People hit emergency stop buttons hard. On this truck two of them sit in a thin plastic deck, 110 mm above a steel shelf. The part backs up the deck under one button.

- It stands on the shelf and reaches the deck's underside, 110 mm up.
- The blow comes straight down on the button's axis: take 1,000 N.
- The button is fitted to the deck beforehand. Its nut, directly under the deck, is 29 mm over its corners and 6 mm thick; its body hangs 46 mm below the deck's top.
- The deck is slid on level from the front, with buttons and nuts in place, and comes off the same way.
- A cable leaves the button downward.
- 400 a year.

The support must surround the nut, yet let it arrive sideways. So the top is a fork: a 70 x 70 mm shelf with a 32 mm slot, open to the front and ending in a half circle round the button's axis. The nut passes with 1.5 mm on each side, and two 19 mm arms lie under the deck.

A single leg carries the top, 38 mm behind the button, which leaves the space below free for body and cable. Leg and top are one piece of 4.76 mm S235, laser-cut, bent once with a 6 mm inside radius and welded to the shelf.

The leg takes 1,000 N at 35.6 mm from its middle. Across 70 x 4.76²/6 = 264 mm³ that is 135 MPa, so a hard blow leaves no bend.

CAD program (build123d, mm):

```python
"""Stop bracket. Stands on the shelf and takes a blow on a stop button; the deck brings the button's nut into its slot from the front."""

from build123d import *

T5 = 4.76
SHELF_TOP = 1267
DECK_Z = 1380
DECK_WALL = 3
STOP_BRACKET, STOP_SLOT = (38, 32, 70), 32  # steel under each stop button: behind it, ahead of it, across


def level(z):
    """Sketch x and y; the plate grows upward."""
    return Plane.XY.offset(z)


def shape(*points, r=0):
    """A closed outline, its corners rounded by r or by a point's third number."""
    with BuildSketch(mode=Mode.PRIVATE) as outline:
        with BuildLine():
            Polyline(*[p[:2] for p in points], close=True)
        make_face()
        for p in points:
            if radius := p[2] if len(p) > 2 else r:
                fillet(outline.vertices().sort_by_distance((*p[:2], 0))[0], radius)
    face = outline.sketch_local.face()
    return Sketch([face if face.normal_at().Z > 0 else -face])


def strip(points, thick, r):
    """The section of bent sheet: points run anticlockwise along its outside, r is the inside radius."""
    ways = [(Vector(b) - Vector(a)).normalized() for a, b in zip(points, points[1:])]
    lefts = [Vector(-w.Y, w.X) for w in ways]
    inside = [Vector(p) + (a + b) * (thick / (1 + a.dot(b))) for p, a, b in zip(points, [lefts[0], *lefts], [*lefts, lefts[-1]])]
    bent = [0 < k < len(points) - 1 for k in range(len(points))]
    return shape(*[(*p, (r + thick) * b) for p, b in zip(points, bent)], *[(p.X, p.Y, r * b) for p, b in zip(inside, bent)][::-1])


(back, ahead, wide), top = STOP_BRACKET, DECK_Z - DECK_WALL - SHELF_TOP
with BuildPart() as bracket:
    extrude(Plane.XZ * strip([(ahead, top), (-back, top), (-back, 0)], T5, 6), wide / 2, both=True)
    with BuildSketch(level(top)):
        with Locations((ahead / 2, 0)):
            SlotCenterToCenter(ahead, STOP_SLOT)
    extrude(amount=-T5, mode=Mode.SUBTRACT)

result = bracket.part
```
